This part joins a tiller's wheel holder to the six spokes of a steel lug wheel. Datum: the axle line and the wheel's middle plane.

- Holder: flange up to 130 mm across, bearing on either side of the part. Four equally spaced M10 bolts with 20 mm washers, on a pitch circle anywhere from 90 to 110 mm. ISO 273 medium clearance.
- Holder's sleeve: up to 36 mm across, passes through the middle.
- Spokes: six mild steel flat bars at 60 degrees, 25 mm wide in the wheel's plane and 8 mm thick, centred on the middle plane. Their square inner ends lie 69.5 mm from the axle line, and up to 0.8 mm nearer when the rim runs small.
- Nothing may stand proud under the flange or washers.
- Loads: 200 N m torque, 1,000 N radial, and 500 N sideways at 203 mm radius.
- Wet soil, outdoor storage.
- 3,000 a year, with no money for a blanking die.

The flange can bear on either side, so both faces must be flat and flush with the spokes. That makes the part a plain 8 mm disc of S235, which welds to the bars. Without a die, it is laser cut.

Four radial slots, 11 mm wide and 21 mm long, cover pitch circles from 90 to 110 mm and still centre the wheel. At 90 mm each bolt passes 200,000 / (4 x 45) = 1,111 N, only 14 MPa on the slot side. The 40 mm centre hole clears the sleeve by 2 mm all round.

Six rim notches locate the spokes. They are 26 mm wide, for 1 mm of play, and their floors lie 68.5 mm from the axle line. That leaves a 1 mm root gap for weld and tolerance, and 3.5 mm between notch and flange for the bead. The 150 mm diameter gives each spoke about 5 mm of engagement.

The play is for the bars: hot-rolled 25 mm flat may measure 25.75 mm (EN 10058), 0.35 mm more than a 25.4 mm notch would take. At 26 mm the widest bar still has 0.25 mm. The narrowest, 24.25 mm, leaves 1.75 mm for the weld to fill.

The slots sit 15 degrees from the nearest notch, which leaves 10 mm of steel between them.

CAD program (CadQuery, mm):

```python
"""Hub plate. Standing on z = 0, the wheel's middle plane at z = 4, with a notch on +x. The holder's flange bears on either face."""

import math
import cadquery as cq

WHEEL_D = 406  # over the lugs' apexes; their tips stand 1.5 further out
MIDDLE_HOOP_T = 10  # it carries load and torque from spoke to spoke
LUG_H = 19
SPOKES = 6  # count
SPOKE_W = 25  # width
SPOKE_T = 8  # takes the side load
SPOKE_L = 104
PLATE_D = 150  # leaves a flat seat of 130 inside the welds
PLATE_T = SPOKE_T
CENTRE_HOLE = 40  # clears the holder's sleeve for a 23 mm hexagon axle
BOLTS = 4
BOLT_PCD = 100
BOLT_HOLE = 11
BOLT_TRAVEL = 10  # along each slot
BOLT_ANGLE = 15  # from a spoke; no slot lies in line with a notch
NOTCH_PLAY = 1  # a notch in the rim sets each spoke's place; hot-rolled flat may be 0.75 over width
ROOT_GAP = 1  # under the spoke's end: lets the weld through and takes up the hoop's tolerance
HOOP_R = WHEEL_D / 2 - LUG_H
SPOKE_START = math.sqrt((HOOP_R - MIDDLE_HOOP_T) ** 2 - (SPOKE_W / 2) ** 2) - SPOKE_L  # both outer corners meet the hoop
NOTCH_W = SPOKE_W + NOTCH_PLAY
NOTCH_START = SPOKE_START - ROOT_GAP

plate = (
    cq.Workplane("XY")
    .circle(PLATE_D / 2)
    .circle(CENTRE_HOLE / 2)
    .extrude(PLATE_T)
    .polarArray(NOTCH_START, 0, 360, SPOKES)
    .rect(SPOKE_L, NOTCH_W, centered=(False, True))
    .cutThruAll()
    .polarArray(BOLT_PCD / 2, BOLT_ANGLE, 360, BOLTS)
    .slot2D(BOLT_TRAVEL + BOLT_HOLE, BOLT_HOLE)
    .cutThruAll()
)

result = plate
```
